The rear half of the case of a four-pole 690 V, 630 A switch disconnector carries its live parts and mounts flat on a panel plate, on four M5 screws 90 mm apart across and 150 mm up. From the plate and the centre of those screws, the poles stand at 45 mm pitch. Each has two copper terminal pads, 32 x 8 mm, with rear faces at 18 mm and M10 axes 87.5 mm above and below centre, over nut carriers 31.6 mm wide and 15 mm deep; a rotor axle, 42 mm in diameter and 180.6 mm long, lies in the joint with the front half at 45 mm, 10 mm below centre, with a rubber buffer 50.7 mm long behind it in each pole. It must take 50 N m at every terminal, switching arcs, 8 kV between poles and -25 to 70 °C, within 210 x 230 mm, for 20,000 switches a year.

Terminal torque, arcs and insulation all meet in this part, so it is compression moulded in BMC, which stays stiff beside hot copper. BMC needs draft, here 0.6 degrees, and allows no snaps. Four tapping screws therefore join the halves from behind, where the panel plate covers their heads.

Each pad lies in a channel 32.5 mm wide and 7.5 mm deep that keys 32 mm of its flanks. Tightening loads them with 50 N m / 0.032 m = 1.6 kN. Without the channel, the pad's holding screw, 25.5 mm from the bolt, would take 2 kN sideways.

The chambers are 41 mm wide at the joint, leaving 4 mm walls between poles. Lips 4 mm high on these walls reach into the front half, so arc gas finds no straight path through the seam there. The lips stop at the axle, where the 0.2 mm gap round it still runs straight from pole to pole; the switching tests must watch for flashover there. The same walls form half bearings for the axle, with 0.2 mm play. Cross walls 5 mm thick back the buffers and squeeze them by 0.3 mm to hold them.

The model, in CadQuery:

```python
"""Base, seen from the front: x right, y up, z toward the operator.

x = y = 0 is the centre of the four fixing screws; z = 0 lies 95 mm in front of the panel plate, so the plate is at z = -95.
"""

import math
import cadquery as cq

DRAFT = 0.6
CASE_WALL = 3
PLAY = 0.2
WIDTH, HEIGHT, END_WIDTH, STEP_HEIGHT = 185, 205, 180, 180
BACK, SEAM = -95, -50
FLOOR = BACK + CASE_WALL
PITCH = 45
POLES = [PITCH * (k - 1.5) for k in range(4)]
PARTITIONS = [-PITCH, 0, PITCH]
KEYHOLE_Y, KEYHOLE_D, KEYHOLE_SLOT = 92.5, 4.8, 3
POCKET_W = 34.8
FIXING_Y = 75
FIXING_D = 6.5
CHAMBER_W = 41
CHAMBER_Y = 67.5
LAP_W, LAP_H, LAP_RUNS = 1.7, 4, [(-66, -32), (12, 66)]  # overlap of the walls at the seam
CASE_SCREW = (4.2, 50, 8, 3.5)
STRAP_SCREW = (5.5, 19, 10.4, 4.5)
PILOT = 0.9  # of the diameter, for a thermoset
CASE_SCREWS, CASE_SCREW_Z = [(x, y) for x in (-PITCH, PITCH) for y in (-84, 84)], -89
PAD_W, PAD_T, PAD_Z = 32, 8, -77
KEY_W, KEY_Z = PAD_W + 0.5, PAD_Z + PAD_T - 0.5  # channel that keys a pad against the tightening torque
BOLT_Y = 87.5
STRAP_SCREW_Y = 62
TONGUE_ROOT = 56.5
RAMP_ANGLE = 35
HOLDER_W, HOLDER_Y, HOLDER_CHAMFER = 31.6, (74, 102.4), (12.5, 8.5)
PIVOT_Y = -10
SWING = 40
JOURNAL_D = 42
AXLE_L = 180.6
KEEL_R = 39
KEEL_TIP = 2
BUFFER_T = 10
BUFFER_WALL = 5
SPLITTER_W = 36.6
CHEEK_Y = (47, 67)

RAMP_Y = PIVOT_Y - (SEAM - PAD_Z - PAD_T / 2) / math.tan(math.radians(RAMP_ANGLE))
HALF_SWING = math.radians(SWING / 2)
BUFFER_FACE = KEEL_R * math.sin(HALF_SWING) + KEEL_TIP * math.cos(HALF_SWING)  # from the pivot, each way
BUFFER_BACK = BUFFER_FACE + BUFFER_T
BOTH_ENDS = (1, -1)


def layer(start):
    return cq.Workplane("XY", origin=(0, 0, start))


def bands(start, end, xs, width, y0, y1, ends=(1,)):
    """Blocks centred on each x, narrowing by the draft from start to end."""
    places = [(x, side * (y0 + y1) / 2) for x in xs for side in ends]
    return layer(start).pushPoints(places).rect(width, abs(y1 - y0)).extrude(end - start, taper=DRAFT)


def discs(start, end, d, places):
    return layer(start).pushPoints(places).circle(d / 2).extrude(end - start, taper=DRAFT)


def side_bands(start, end, outer, inner, y0, y1, ends=(1,)):
    """A pair of blocks in each chamber, between the inner and outer widths."""
    xs = [x + side * (outer + inner) / 4 for x in POLES for side in (-1, 1)]
    return bands(start, end, xs, (outer - inner) / 2, y0, y1, ends)


def axle(centre=(0, 0, 0), play=0):
    """The rotor's axle, with coned ends for draft. With play, its five bearings in the seam."""
    x, r = AXLE_L / 2 + play, JOURNAL_D / 2 + play
    return (
        cq.Workplane("XY", origin=centre)
        .polyline([(x, 0), (x - 0.5, r), (-x + 0.5, r), (-x, 0)])
        .close()
        .revolve(360, (0, 0, 0), (1, 0, 0))
    )


def holder_outline(play, end):
    """Its chamfers leave gussets in the base that back the keying channel."""
    side, (across, along) = HOLDER_W / 2 + play, HOLDER_CHAMFER
    half = [(side - across, HOLDER_Y[0] - play), (side, HOLDER_Y[0] + along - play / 2), (side, end)]
    points = half + [(-x, y) for x, y in reversed(half)]
    return cq.Sketch().polygon(points + points[:1]).vertices().fillet(3)


base = bands(BACK, SEAM, [0], WIDTH, -STEP_HEIGHT / 2, STEP_HEIGHT / 2)
base = base.union(bands(BACK, SEAM, [0], END_WIDTH, -HEIGHT / 2, HEIGHT / 2))

# keyholes for the phase barriers, widening towards the seam
flare = 2 * (SEAM - BACK) * math.tan(math.radians(DRAFT))
keyholes = [(x, side * KEYHOLE_Y) for x in PARTITIONS for side in BOTH_ENDS]
base = base.cut(bands(SEAM, BACK, PARTITIONS, KEYHOLE_SLOT + flare, KEYHOLE_Y, HEIGHT, BOTH_ENDS))
base = base.cut(discs(SEAM, BACK, KEYHOLE_D + flare, keyholes))

# chambers and terminal pockets
base = base.cut(bands(SEAM, FLOOR, POLES, CHAMBER_W, -CHAMBER_Y, CHAMBER_Y))
base = base.cut(bands(SEAM, KEY_Z, POLES, POCKET_W, -HEIGHT, HEIGHT))

# the keying channel runs on into the chamber
base = base.union(side_bands(FLOOR, KEY_Z, CHAMBER_W + 1, PAD_W - 1 + 0.0, TONGUE_ROOT, CHAMBER_Y + 1, BOTH_ENDS))
base = base.cut(bands(KEY_Z, PAD_Z, POLES, KEY_W, -HEIGHT / 2, HEIGHT / 2))

holders = (
    layer(KEY_Z)
    .pushPoints([(x, 0) for x in POLES])
    .placeSketch(holder_outline((KEY_W - HOLDER_W) / 2, HEIGHT))
    .extrude(FLOOR - KEY_Z, taper=DRAFT)
)
base = base.cut(holders).cut(holders.mirror("XZ"))

# conductor seats
base = base.union(
    bands(FLOOR, PAD_Z, POLES, CHAMBER_W + 1, TONGUE_ROOT - 1, STRAP_SCREW_Y + CASE_WALL, BOTH_ENDS)
)
base = base.union(bands(FLOOR, PAD_Z, POLES, 12, STRAP_SCREW_Y - 6, CHAMBER_Y + 1, BOTH_ENDS))
strap_screws = [(x, side * STRAP_SCREW_Y) for x in POLES for side in BOTH_ENDS]
base = base.cut(discs(PAD_Z, FLOOR + 2, PILOT * STRAP_SCREW[0], strap_screws))

# a rib under each load conductor's bend, and the walls behind the buffers
base = base.union(bands(FLOOR, PAD_Z, POLES, CHAMBER_W + 1, RAMP_Y - 5 - CASE_WALL, RAMP_Y - 5))
for side in (-1, 1):
    y0, y1 = PIVOT_Y + side * BUFFER_BACK, PIVOT_Y + side * (BUFFER_BACK + BUFFER_WALL)
    base = base.union(bands(FLOOR, PAD_Z, POLES, CHAMBER_W + 1, y0, y1))

# ribs under the arc chutes
base = base.union(
    side_bands(FLOOR, SEAM - 1, CHAMBER_W + 2, SPLITTER_W - 1.5, CHEEK_Y[0] - CASE_WALL, CHEEK_Y[0])
)

# a lip on the outer wall of each chamber, and one on the middle wall
lap_sides = [(x, math.copysign(1, x)) for x in POLES] + [(POLES[1], 1)]
laps = [x + side * (CHAMBER_W + LAP_W) / 2 for x, side in lap_sides]
for y0, y1 in LAP_RUNS:
    base = base.union(bands(SEAM, SEAM + LAP_H, laps, LAP_W, y0, y1))

base = base.cut(axle((0, PIVOT_Y, SEAM), PLAY))

# four M5 screws to the mounting plate
fixings = [(x, y) for x in (-PITCH, PITCH) for y in (-FIXING_Y, FIXING_Y)]
base = base.cut(discs(SEAM, BACK, FIXING_D, fixings))

base = base.cut(discs(SEAM, CASE_SCREW_Z, CASE_SCREW[0] + 1.3, CASE_SCREWS))
base = base.cut(discs(BACK, CASE_SCREW_Z, CASE_SCREW[2] + 0.5, CASE_SCREWS))

# cores in the middle wall
core_y0, core_y1 = CHAMBER_Y - 3, BOLT_Y - 1
core = cq.Sketch().rect(6.5, core_y1 - core_y0).vertices().fillet(3)
base = base.cut(
    layer(BACK)
    .pushPoints([(0, side * (core_y0 + core_y1) / 2) for side in BOTH_ENDS])
    .placeSketch(core)
    .extrude(KEY_Z - CASE_WALL - BACK, taper=DRAFT)
)

result = base
```
